A temperature controller has a clear face film of 93 x 45 mm with corners of 0.5 mm. Behind it, stray light from the digits and lamps must be masked and the keys' places marked. From the middle of the front, x right and y up, in mm:

- Upper figures: four, 14.2 tall, lit over a width of 50.1, in a block of 52.2 x 19 at (-3, 6.2).
- Lower figures: four, 9.1 tall, lit over a width of 31, in a block of 32.1 x 14 at (-11.5, -11.3).
- Lamps, oval, 5.2 x 3.8: at x ±34, y 10.2 and 5, and at (-34, -0.2).
- Keys: SET at x -34; shift (left), down and up at x 12, 23 and 34; all at y -10.5.

The layer bends with the film at every key press, so it should add little force. Yearly need: 50,000.

An opaque polyester foil does the masking. It is only 0.05 mm thick, because stiffness rises with the cube of thickness and the keys are pressed through it. It has the film's outline, so the two can be laminated and handled as one.

The digit windows are 52 x 18 and 32 x 11.5 mm. Both clear the lit figures and hide the upper and lower edges of the digit blocks. The lamps show through ovals of 5.4 x 3.6 mm.

The keys are marked by printed outlines, modelled as windows: a slot of 7 x 4.5 mm for SET, and triangles about 7 mm across that point left, down and up. The triangles' corners are rounded to 0.5 mm.

The part in CadQuery (millimetres):

```python
"""Overlay backing. Opaque foil under the face film, against stray light; its back is bare."""

import cadquery as cq

FRONT_W = 96
FRONT_H = 48
PLAY = 0.2
RIM_W = 1.3
FILM_R = 0.5
BACKING_T = 0.05
PV_X = -3
PV_Z = 6.2
PV_WINDOW = (52, 18)
SV_X = -11.5
SV_Z = -11.3
SV_WINDOW = (32, 11.5)
LAMP_X, LAMP_Z, LAMP_PITCH, LAMP_W, LAMP_H = 34, 10.2, 5.2, 5.4, 3.6
KEY_XS = (-34, 12, 23, 34)
KEY_Z = -10.5
KEY_W, SET_KEY_H, ARROW_KEY = 7, 4.5, 7.5
OVERLAY = (FRONT_W - 2 * (RIM_W + PLAY), FRONT_H - 2 * (RIM_W + PLAY), FILM_R)
LAMPS = [(x, LAMP_Z - i * LAMP_PITCH) for x, count in ((-LAMP_X, 3), (LAMP_X, 2)) for i in range(count)]
KEYS = [(x, KEY_Z) for x in KEY_XS]


def rounded_plate(width, height, radius):
    return cq.Workplane("XY").rect(width, height).extrude(BACKING_T).edges("|Z").fillet(radius)


backing = rounded_plate(*OVERLAY)
for (x, z), size in (((PV_X, PV_Z), PV_WINDOW), ((SV_X, SV_Z), SV_WINDOW)):
    backing = backing.cut(rounded_plate(*size, FILM_R).translate((x, z, 0)))

lamps = cq.Workplane("XY").pushPoints(LAMPS).ellipse(LAMP_W / 2, LAMP_H / 2).extrude(BACKING_T)
set_key = cq.Workplane("XY").center(*KEYS[0]).slot2D(KEY_W, SET_KEY_H).extrude(BACKING_T)
backing = backing.cut(lamps).cut(set_key)

half = ARROW_KEY / 2
arrow = (
    cq.Sketch()
    .polygon([(-half, -half), (half, -half), (0, half), (-half, -half)])
    .vertices()
    .fillet(FILM_R)
    .reset()
)
for (x, z), turn in zip(KEYS[1:], (90, 180, 0)):
    arrow_key = cq.Workplane("XY").placeSketch(arrow).extrude(BACKING_T)
    backing = backing.cut(arrow_key.rotate((0, 0, 0), (0, 0, 1), turn).translate((x, z, 0)))

result = backing
```
